Between two open rack trays at the front of an analyzer, a cover must keep fingers away from the place where a needle enters the tubes. Take the machine's middle, the plinth's front face and the bench as datum, y rearward. The plinth is 124 high with a rounded front edge, and offers four screw places from behind its 1.5 mm sheet, at x = ±20 and heights 82 and 97. Racks stand in the trays from 39 either side of the middle and pass behind the cover at y = 79, with tube caps up to height 211. Moving parts behind it reach forward to y = 55, up to height 277. The wall behind the racks stands at y = 108. The needle itself runs in a shroud, on a plate that ends 2 mm above the caps, and goes below that plate only into a tube that has been read and sensed. A hood swings over it through a gap from x = -43 to 51. It is wiped daily but carries no load; 400 a year.

Racks on both sides set the width: 72 mm, which leaves 3 mm to each. The back edge ends at y = 77.5, 1.5 mm before the passing racks. Behind it their lane must stay open to both trays, 30 mm deep up to the wall, so a finger can still reach in from the side, where the needle is 36 mm away. There the cover misses its task, and no shape of it would help: a wider one stands in the racks' way, and a flap that gives way to a rack gives way to a finger too. Down to its plate the shroud keeps the finger off the needle; below that only a tube does, whose cap leaves a gap of 2 mm. So the machine must not run without the shroud, nor send the needle below the plate unless a tube has been read and is sensed there. Whether that is enough is for the lead engineer to decide, since below the plate it trusts a finger to a sensor and the control program. The other way is a lid over each tray, with a switch that cuts the needle's drives; but then the trays are no longer open, and no rack can be loaded during a run. The front face stands at y = 24, well ahead of the moving parts, and rises above them to height 280; from there the sides' upper edges fall rearward. Up there, clear of the caps, an ear widens the cover to x = 46 on the right, still inside the hood's gap.

Lower down the cover steps forward to a nose 21 mm ahead of the plinth. This gives depth for four bosses that end on the plinth's face and take thread-forming screws from behind, so no screw shows.

A rounded shell with bosses, open at the back, is a moulding. I use ABS with 3 mm walls, drawn toward the front with 0.7° of draft. Under the ledge the sides are set back, along an edge that rises by 3° so the mould's halves shut cleanly. The outside narrows rearward there while the inside widens, so these walls thin from 2.7 mm in front to 1.2 mm at their rear edge, y = 60; that will do, as they carry nothing.

The model, in CadQuery:

```python
"""Bridge cover."""

import math
import cadquery as cq

HALF = 272
TOP = 535
PLINTH_Z = 124
BRIDGE_HALF, BRIDGE_EAR, BRIDGE_T = 36, 46, 3
BRIDGE_FACE, BRIDGE_NOSE, BRIDGE_BACK = 24, -21, 77.5
BRIDGE_TOP, BRIDGE_LEDGE, BRIDGE_STEP, BRIDGE_CHIN, BRIDGE_TIP = 280, 168, 154, 70, (-8, 50)
BRIDGE_SLOPE, BRIDGE_EAR_T, BRIDGE_SKIRT = 0.9, 12, 60  # fall of its top a mm; height of the ear; rear edge below the step
BRIDGE_BOSS_D, BRIDGE_SCREWS = 6, [(x, z) for x in (-20, 20) for z in (82, 97)]  # screwed on from inside the plinth
MOULD_DRAFT, SHUT_DRAFT = 0.7, 3  # of moulded walls; of the edges along which a mould's halves shut on each other
TAPPING_PILOT = 2.3


def tan(degrees):
    return math.tan(math.radians(degrees))


def outline(*corners):
    """A face through corners (u, v) or (u, v, radius)."""
    points = [c[:2] for c in counter_clockwise(corners)]
    sketch = cq.Sketch().polygon(points + points[:1])
    for c in corners:
        if len(c) == 3 and c[2] > 0:
            sketch = sketch.reset().vertices(cq.selectors.NearestToPointSelector((c[0], c[1], 0))).fillet(c[2])
    return sketch.reset()


def counter_clockwise(corners):
    area = sum(a[0] * b[1] - b[0] * a[1] for a, b in zip(corners, corners[1:] + corners[:1]))
    return corners if area > 0 else corners[::-1]


def along_x(face, x0, x1):
    """Extrudes a (y, z) outline."""
    return cq.Workplane("YZ", origin=(x0, 0, 0)).placeSketch(face).extrude(x1 - x0)


def along_z(face, z0, z1):
    """Extrudes an (x, y) outline."""
    return cq.Workplane("XY", origin=(0, 0, z0)).placeSketch(face).extrude(z1 - z0)


def inset(corners, by):
    """The corners of an outline with each edge moved in by its own amount."""
    lines = []
    turn = 1 if counter_clockwise(corners) == corners else -1
    for a, b, d in zip(corners, corners[1:] + corners[:1], by):
        way = cq.Vector(b[0] - a[0], b[1] - a[1]).normalized()
        lines.append((cq.Vector(a[0], a[1]) + cq.Vector(-way.y, way.x) * (d * turn), way))
    meet = [p + u * ((q - p).cross(w).z / u.cross(w).z) for (p, u), (q, w) in zip(lines[-1:] + lines[:-1], lines)]
    return tuple((p.x, p.y) for p in meet)


def mirrored(*half):
    """The corners of an outline that is symmetric about u = 0, from those of its right half."""
    return (*half, *[(-c[0], *c[1:]) for c in half[::-1]])


def bridge_form(t, back):
    """The bridge cover's outside as a solid that runs on to y = back, or with t the room inside that wall."""
    lean = tan(MOULD_DRAFT)
    tip_y, tip_z = BRIDGE_TIP
    top = BRIDGE_TOP + 2 * t
    side = ((BRIDGE_FACE, top), (BRIDGE_FACE, BRIDGE_LEDGE), (BRIDGE_NOSE, BRIDGE_LEDGE - 6), (BRIDGE_NOSE, BRIDGE_CHIN), (tip_y, tip_z), (back, tip_z - 6), (back, top + 3))
    ear = ((BRIDGE_FACE, top), (BRIDGE_FACE, BRIDGE_TOP - BRIDGE_EAR_T), (back, BRIDGE_TOP - BRIDGE_EAR_T - BRIDGE_SLOPE * (back - BRIDGE_FACE)), (back, top + 3))
    side, ear = inset(side, (t, t, t, t, t, 0, 0)), inset(ear, (t, t, 0, 0))
    radii = (0, 8 + t, 22 - t, 0, 0, 0, 0)

    def plan(left, right):
        narrow = t + (BRIDGE_BACK - BRIDGE_NOSE + 5) * lean
        wide = t + (BRIDGE_BACK - back) * lean
        return outline((left + narrow, BRIDGE_NOSE - 5), (right - narrow, BRIDGE_NOSE - 5), (right - wide, back), (left + wide, back))

    def lug_corner(e):
        m = e.positionAt(0.5)
        return m.x > BRIDGE_HALF / 2 and m.y < back - 0.1 and m.z < BRIDGE_TOP

    def inside_corner(e):
        m = e.positionAt(0.5)
        return m.y < BRIDGE_FACE + t + 0.1 and tip_z + 2 * t < m.z and (abs(m.x) > 30 or m.z < BRIDGE_CHIN + t)

    def outside_corner(e):
        m = e.positionAt(0.5)
        return (abs(m.x) > 30 and m.y < BRIDGE_FACE + 0.1 and tip_z + 1 < m.z < top - 0.1
                and (e.Length() > 12.5 or e.geomType() != "LINE" or m.x > 44))

    lug = along_x(outline(*ear), -HALF, HALF).intersect(along_z(plan(0, BRIDGE_EAR), 0, TOP))
    form = along_x(outline(*[(*c, r) for c, r in zip(side, radii)]), -HALF, HALF)
    form = form.intersect(along_z(plan(-BRIDGE_HALF, BRIDGE_HALF), 0, TOP))
    if t:
        lug = lug.edges().filter(lug_corner).fillet(t / 2)
        # the inside corners, along both sides and across the chin
        form = form.edges().filter(inside_corner).fillet(t / 2)
    form = form.union(lug)
    if not t:
        root = (BRIDGE_HALF, (BRIDGE_FACE + back) / 2, (ear[1][1] + ear[2][1]) / 2)
        form = form.edges(cq.selectors.NearestToPointSelector(root)).fillet(BRIDGE_T / 2)  # the ear's root
        form = form.edges().filter(outside_corner).fillet(2)
    return form


def under_ledge(y):
    """Height of the line under which the bridge cover's sides are set back; it rises rearward by the shut-off's lean"""
    return BRIDGE_STEP - (BRIDGE_BACK - y) * tan(SHUT_DRAFT)


def behind_bridge(*lower):
    """What lies behind the bridge cover's rim, from the side. lower: the rim's corners from under the ledge to the plinth's front."""
    inside, front, far = BRIDGE_FACE + BRIDGE_T, BRIDGE_TIP[0] + 1, BRIDGE_BACK + 10
    return outline((inside - 0.5, BRIDGE_TOP + 40), (inside - 0.5, BRIDGE_TOP + 0.5 * BRIDGE_SLOPE), (BRIDGE_BACK, BRIDGE_TOP - BRIDGE_SLOPE * (BRIDGE_BACK - inside)), (BRIDGE_BACK, BRIDGE_STEP),
                   *lower, (front, 0), (far, 0), (far, BRIDGE_TOP + 40))


def bridge_parting():
    """The same along the set-back's edge, where the mould parts."""
    y, z = BRIDGE_TIP[0] + 0.5, PLINTH_Z - 20
    return behind_bridge((y, under_ledge(y), 20), (y, z), (y + 0.5, z - 0.5))


def bridge_hollow():
    """All that the mould's core takes out of the bridge cover's form."""
    tip_y, lean, far = BRIDGE_TIP[0], tan(MOULD_DRAFT), BRIDGE_BACK + 9
    # the sides are set back under the ledge
    near = BRIDGE_HALF - (BRIDGE_BACK - tip_y) * lean - 0.3
    skirt = along_x(bridge_parting(), -HALF, HALF).cut(
        along_z(outline(*mirrored((near, tip_y), (near - (far - tip_y) * tan(0.55), far + 1))), 0, TOP)
    )
    rear = along_x(behind_bridge((BRIDGE_SKIRT, under_ledge(BRIDGE_SKIRT)), (BRIDGE_SKIRT, PLINTH_Z + 1), (tip_y + 1, PLINTH_Z + 0.2, 14)), -HALF, HALF)  # clears plinth and racks

    boss = cq.Solid.makeCone(BRIDGE_BOSS_D / 2, BRIDGE_BOSS_D / 2 - BRIDGE_NOSE * lean, -BRIDGE_NOSE - 1)
    pilot = cq.Solid.makeCone(TAPPING_PILOT / 2 + 0.05, TAPPING_PILOT / 2 - 0.12, -BRIDGE_NOSE - BRIDGE_T - 0.5)
    screws = cq.Workplane("XZ").pushPoints(BRIDGE_SCREWS)
    return (
        bridge_form(BRIDGE_T, far)
        .union(rear)
        .union(skirt)
        .cut(screws.eachpoint(lambda loc: boss.moved(loc), True))
        .union(screws.eachpoint(lambda loc: pilot.moved(loc), True))
    )


bridge = bridge_form(0, BRIDGE_BACK + 5).cut(bridge_hollow())

result = bridge
```
